At the top of an actuator's cylinder, one housing has to guide the rod, catch the piston and hold the rod's seal. The datum is the barrel's upper end face, which stands on the axis and screws in from below with M95 x 2, 32 mm deep, against a 2 mm shim. The barrel's last 8 mm are a plain 90 mm nose, which centres it, and the piston runs in its 80 mm bore. A buffer ring, 74 x 57 mm and 86 mm long, must begin 54 mm below the datum; it takes 53 kN at a runaway stop, and needs room to swell, 96 mm across, from 9 to 25 mm above the datum. The 55 mm rod slides in a pressed bronze bush, 65 mm outside, from 37 to 101 mm above the datum, greased through two M10 x 1 nipples at 45 mm. A seal carrier 96 mm across fills the last 41 mm, up to 143 mm, and is held from the side by four M8 screws. We make 120 a year for indoor use.

What matters most is that the bush lines up with the barrel, or the rod would bind between bush and piston. The seal carrier must share that axis too, or the wiper would press unevenly on the rod. I turn the sleeve from S355 tube and bore both seats, 65 and 96 mm, in one chucking, in which I also turn the outside round them. Gripped there in bored soft jaws, the sleeve then gets its thread and its 90 mm seat for the barrel's nose.

The buffer's upper end falls 32 mm above the barrel's face. There I turn a shoulder, with a 73 mm grip 6 mm deep to hold the ring. Below the grip the bore opens to 96 mm so that the buffer can swell. With 110 mm outside this leaves a 7 mm wall, and 53 kN pulls it with 53,000 / 2,265 = 23 MPa.

The nipples have 25 mm spot faces, and 5 mm drillings lead their grease on to the bush. Two M6 screws keep the bush in, and two more lock the barrel's thread. The carrier's four holes are countersunk, so that the heads lie below the surface. An 8 mm hole takes a pin spanner, and the outside is powder coated.

The model, in FreeCAD:

```python
"""Upper sleeve. z = 0 is its lower end, 32 mm below the barrel's upper end face; z points up, toward the seal carrier."""

import FreeCAD as App
import Part
from FreeCAD import Vector

LEAD_IN = 0.8
CLEAR = {3: 3.4, 4: 4.5, 6: 6.6, 8: 9, 10: 11, 12: 13.5}  # ISO 273 medium
BARREL_D, BORE_D, SLEEVE_D, SLEEVE_L = 95, 80, 110, 178
TUBE_PILOT = 90
SOCKET_L = 32
TUBE_THREAD_L = 22
TUBE_RELIEF = 4
SHIM_T = 2
SOCKET_MOUTH, SOCKET_FLOOR = 2, SOCKET_L + SHIM_T
SOCKET = [(BARREL_D + 1, 0, 0.5), (BARREL_D + 1, SOCKET_MOUTH), (BARREL_D, SOCKET_MOUTH), (BARREL_D, TUBE_THREAD_L), (BARREL_D + 1, TUBE_THREAD_L),
          (BARREL_D + 1, TUBE_THREAD_L + TUBE_RELIEF), (TUBE_PILOT, TUBE_THREAD_L + TUBE_RELIEF, 0.5)]
TOP_BUFFER = (74, 57, 86)
BUFFER_GRIP, BUFFER_SQUEEZE = 6, 1  # the buffer's seat is so deep, and so much narrower than the buffer
TOP_BULGE = (96, 41, 57)  # the recess that gives the buffer room to bulge: diameter, from, to
TOP_SEAT_D = TOP_BUFFER[0] - BUFFER_SQUEEZE
TOP_RECESS = [(BORE_D, TOP_BULGE[1]), (TOP_BULGE[0], TOP_BULGE[1]), (TOP_BULGE[0], TOP_BULGE[2]), (BORE_D, TOP_BULGE[2])]
BUSH_D, BUSH_Z, BUSH_L, BUFFER_SEAT = 65, 69, 64, 64
GLAND_D = 96
GLAND_FLANGE = 3
TOP_SLEEVE_L, GLAND_Z = SLEEVE_L - GLAND_FLANGE, BUSH_Z + BUSH_L + 1
TOP_SLEEVE_OUT = [(SLEEVE_D, 0, 2), (SLEEVE_D, TOP_SLEEVE_L, 0.5)]
TOP_SLEEVE_IN = [*SOCKET, (TUBE_PILOT, SOCKET_FLOOR), (BORE_D, SOCKET_FLOOR, LEAD_IN), *TOP_RECESS,
                 (BORE_D, BUFFER_SEAT - BUFFER_GRIP), (TOP_SEAT_D, BUFFER_SEAT - BUFFER_GRIP, LEAD_IN), (TOP_SEAT_D, BUFFER_SEAT), (TOP_BUFFER[1], BUFFER_SEAT), (TOP_BUFFER[1], BUSH_Z),
                 (BUSH_D, BUSH_Z), (BUSH_D, GLAND_Z - 0.5, LEAD_IN), (GLAND_D, GLAND_Z - 0.5), (GLAND_D, TOP_SLEEVE_L, LEAD_IN)]
NIPPLE_THREAD = 10
NIPPLE_SEAT_D = 25
SPOT_DEEP = 2
GREASE_D = 5
TOP_NIPPLE_Z = 77
TOP_NIPPLES = [(0, TOP_NIPPLE_Z), (180, TOP_NIPPLE_Z)]
TOP_SPANNER = [(270, 118)]
SPANNER_HOLE = (8, 6)
TOP_LOCKS, BUSH_LOCKS = [(90, 29), (270, 29)], [(90, 99), (270, 99)]
GLAND_SCREWS = [(120, 144), (300, 144), (60, 162), (240, 162)]
GLAND_SCREW_SINK = 0.8


def contour(outside, inside):
    """The closed half section of a turned piece, in the XZ plane. Both lists hold (diameter, z) from the low end up; a third number chamfers that corner."""
    corners = [(Vector(d / 2, 0, z), c[0] if c else 0) for d, z, *c in outside + inside[::-1]]
    points = []
    for k, (here, size) in enumerate(corners):
        beside = (corners[k - 1][0], corners[(k + 1) % len(corners)][0])
        points += [here + (other - here).normalize() * size for other in beside] if size else [here]
    return points


def half_section(outside, inside):
    points = contour(outside, inside)
    return Part.Face(Part.makePolygon(points + points[:1]))


def radial(spots, radius):
    """Places on a round piece, with z pointing outward and y along the piece."""
    outward = App.Rotation(Vector(0, 1, 0), Vector(0, 0, 1), Vector(1, 0, 0))
    return [App.Placement(Vector(0, 0, 0), App.Rotation(Vector(0, 0, 1), angle)) * App.Placement(Vector(radius, 0, z), outward)
            for angle, z in spots]


def drilled(d, depth):
    """A plain hole below z = 0, running out 1 mm above it."""
    return Part.makeCylinder(d / 2, depth + 1, Vector(0, 0, -depth))


def tapped(d, depth, pitch):
    """A blind tapped hole below z = 0, with its core drilled three pitches deeper."""
    core_depth = depth + 3 * pitch
    thread = Part.makeCylinder(d / 2, depth, Vector(0, 0, -depth))
    core = Part.makeCylinder(round(d - pitch + 0.01, 1) / 2, core_depth, Vector(0, 0, -core_depth))
    return thread.fuse(core)


def cut_at(shape, tool, spots):
    for place in radial(spots, SLEEVE_D / 2):
        shape = shape.cut(tool.transformed(place.toMatrix()))
    return shape


sleeve = half_section(TOP_SLEEVE_OUT, TOP_SLEEVE_IN).revolve(Vector(0, 0, 0), Vector(0, 0, 1), 360)
wall = (SLEEVE_D - BUSH_D) / 2 + 2

sleeve = cut_at(sleeve, drilled(NIPPLE_SEAT_D, SPOT_DEEP), TOP_NIPPLES)
sleeve = cut_at(sleeve, drilled(GREASE_D, wall), TOP_NIPPLES)
sleeve = cut_at(sleeve, tapped(NIPPLE_THREAD, SPOT_DEEP + 8, 1), TOP_NIPPLES)
sleeve = cut_at(sleeve, drilled(6, 12), TOP_LOCKS)
sleeve = cut_at(sleeve, drilled(6, wall), BUSH_LOCKS)
sleeve = cut_at(sleeve, drilled(*SPANNER_HOLE), TOP_SPANNER)

# 90 degree countersinks
screw_r = CLEAR[8] / 2
sink_r = 2.24 * 8 / 2 + GLAND_SCREW_SINK
sink = Part.makeCone(screw_r, sink_r + 1, sink_r + 1 - screw_r, Vector(0, 0, screw_r - sink_r))
sleeve = cut_at(sleeve, drilled(CLEAR[8], 10), GLAND_SCREWS)
sleeve = cut_at(sleeve, sink, GLAND_SCREWS)

result = sleeve
Part.show(result)
```
